A small classroom robot needs a neck and face.

- It stands upright on the front of a 3 mm deck. Datum: the deck's top, on the centre line.
- Deck slots, all 3.05 mm wide: a middle one 7.2 mm long and two outer ones 4.1 mm long, 20 mm over all, parted by 2.3 mm webs at ±4.75 mm.
- It carries two self-adhesive eyes of 20 mm, side by side.
- The wheels reach up to 60 mm above the deck; the face must show above them.
- Room: up to 110 mm above the deck.
- 6 g at most, because weight up here upsets the robot's balance.
- When the robot tips over, the eyes land first, with 3 N square to the face.
- 250 a year.

Everything here can be one flat piece, so it is laser-cut from 3 mm MDF, with the mouth as a plain triangular cut-out. The mouth starts 63 mm above the deck, just clear of the wheels, and the eyes' centres are at 81 mm. Two oval pads of 24 × 18 mm back the eyes.

Weight matters most near the top, so the neck narrows to 15 mm at its waist. The whole piece weighs about 5 g.

A 3 N push at the eyes gives 3 × 36 = 108 N mm at the waist, or 5 MPa. At the deck it grows to 243 N mm. There only the prongs count: 3.9 + 7 + 3.9 = 14.8 mm of board, at 11 MPa. MDF bears about 23 MPa.

Two slits of 2.5 mm part the prongs and straddle the deck's webs, with chamfered mouths to find them. The foot is 33 mm wide and rests on the deck on both sides of the glued prongs.

The part in CadQuery (millimetres):

```python
"""Head."""

import math
import cadquery as cq

T = 3
TAB_PLAY = 0.2  # a tab is this much shorter than its slot, and is glued in with PVA
TAB_LEAD = 0.5  # lead-in chamfer
SLIT_W, SLIT_L = 2.5, 7
FOOT_W, FOOT_H, FOOT_R = 33, 7.5, 1.5
NECK = [(10, 18.5), (7.5, 45), (11, 77)]  # half width and height at its root, waist and top
BROW_H = 85
EYE_PAD_X, EYE_H, EYE_PAD_A, EYE_PAD_B, CHEEK_R = 13, 81, 12, 9, 10
MOUTH_W, MOUTH_TOP, MOUTH_TIP = 8.5, 68.5, 63
HEAD_TAB_L, HEAD_SLIT_X = 20, 4.75


def corners_at(body, x, y):
    """The two upright edges nearest to (x, y) and (-x, y)."""
    edges = body.edges("|Z")
    return [edges.edges(cq.selectors.NearestToPointSelector((side * x, y, T / 2))).val() for side in (1, -1)]


def oval_radii(a, b):
    """The radii of the ends and of the flanks of a four-centre oval with half axes a and b."""
    spread = (a - b) * math.hypot(a, b)
    return (a * a + b * b - spread) / (2 * a), (a * a + b * b + spread) / (2 * b)


def oval(a, b):
    end_r, side_r = oval_radii(a, b)
    reach = end_r / math.hypot(a - end_r, side_r - b)
    x, y = (a - end_r) * (1 + reach), (side_r - b) * reach
    return (
        cq.Workplane("XY")
        .moveTo(x, -y)
        .threePointArc((a, 0), (x, y))
        .threePointArc((0, b), (-x, y))
        .threePointArc((-a, 0), (-x, -y))
        .threePointArc((0, -b), (x, -y))
        .close()
        .extrude(T)
    )


def tab(length):
    """A tab that stands on the x axis and points to -y, with its lead-in."""
    return (
        cq.Workplane("XY")
        .rect(length - TAB_PLAY, T)
        .extrude(T)
        .translate((0, -T / 2, 0))
        .edges("|Z and <Y")
        .chamfer(TAB_LEAD)
    )


head = (
    cq.Workplane("XY")
    .polyline([(0, 0), (FOOT_W / 2, 0), (FOOT_W / 2, FOOT_H), NECK[0]])
    .threePointArc(NECK[1], NECK[2])
    .lineTo(NECK[2][0], BROW_H)
    .lineTo(0, BROW_H)
    .close()
    .extrude(T)
    .union(oval(EYE_PAD_A, EYE_PAD_B).translate((EYE_PAD_X, EYE_H, 0)))
    .mirror("YZ", union=True)
)
head = head.newObject(corners_at(head, NECK[2][0], EYE_H - EYE_PAD_B)).fillet(CHEEK_R)
head = head.newObject(corners_at(head, FOOT_W / 2, 0) + corners_at(head, FOOT_W / 2, FOOT_H)).fillet(FOOT_R)
head = head.union(tab(HEAD_TAB_L))

slit = (
    cq.Workplane("XY")
    .polyline([
        (-SLIT_W / 2 - TAB_LEAD, 0),
        (SLIT_W / 2 + TAB_LEAD, 0),
        (SLIT_W / 2, TAB_LEAD),
        (SLIT_W / 2, SLIT_L),
        (-SLIT_W / 2, SLIT_L),
        (-SLIT_W / 2, TAB_LEAD),
    ])
    .close()
    .extrude(T)
)
for x in (-HEAD_SLIT_X, HEAD_SLIT_X):
    head = head.cut(slit.translate((x, -T, 0)))

mouth = (
    cq.Workplane("XY")
    .polyline([(0, MOUTH_TIP), (MOUTH_W / 2, MOUTH_TOP), (-MOUTH_W / 2, MOUTH_TOP)])
    .close()
    .extrude(T)
)

result = head.cut(mouth)
```
